A 16 kg battery, 340 × 240 mm, is lowered blind into a mobile robot and must find its place on the floor. Six of these stops surround it: one at the middle of each short side, and two on each long side, 120 mm either side of the centreline. Seated, the pack's underside is 2.5 mm above the 6 mm mild-steel floor plate, and each stop should leave it 1 mm of play. On the tightest side a wall stands 12 mm from the pack. The hardest braking, 3.7 m/s², pushes the pack sideways with 60 N. The floor is powder coated after fabrication. 900 are needed a year.

The stop has to guide the pack in and then hold it against only 60 N, so a small solid block is enough. I laser-cut it from 10 mm S235 plate, which welds to the floor and is coated with it. It is 10 mm deep, so with 1 mm of play it takes 11 of the 12 mm in front of the wall. The lower 14 mm of its face is upright and meets the pack's side. Above that the face slopes back 5 mm up to the top at 28 mm, so a pack that comes down up to 5 mm off is led in. Even with the force at 14 mm height, the root sees 60 × 14 / 167 mm³ = 5 MPa. The profile holds every feature, so nothing is machined after cutting.

CAD program (CadQuery, mm):

```python
"""Battery stop. Stands edge on to the pack, and its slope leads the pack in. Here y is the height above the floor, and x runs away from the pack."""

import cadquery as cq

BATTERY_STOP = (10, 28, 10)
BATTERY_LEAD_IN = (5, 14)

(length, height, t), (across, down) = BATTERY_STOP, BATTERY_LEAD_IN
result = (
    cq.Workplane("XY")
    .polyline([(0, 0), (length, 0), (length, height), (across, height), (0, height - down)])
    .close()
    .extrude(t / 2, both=True)
)
```
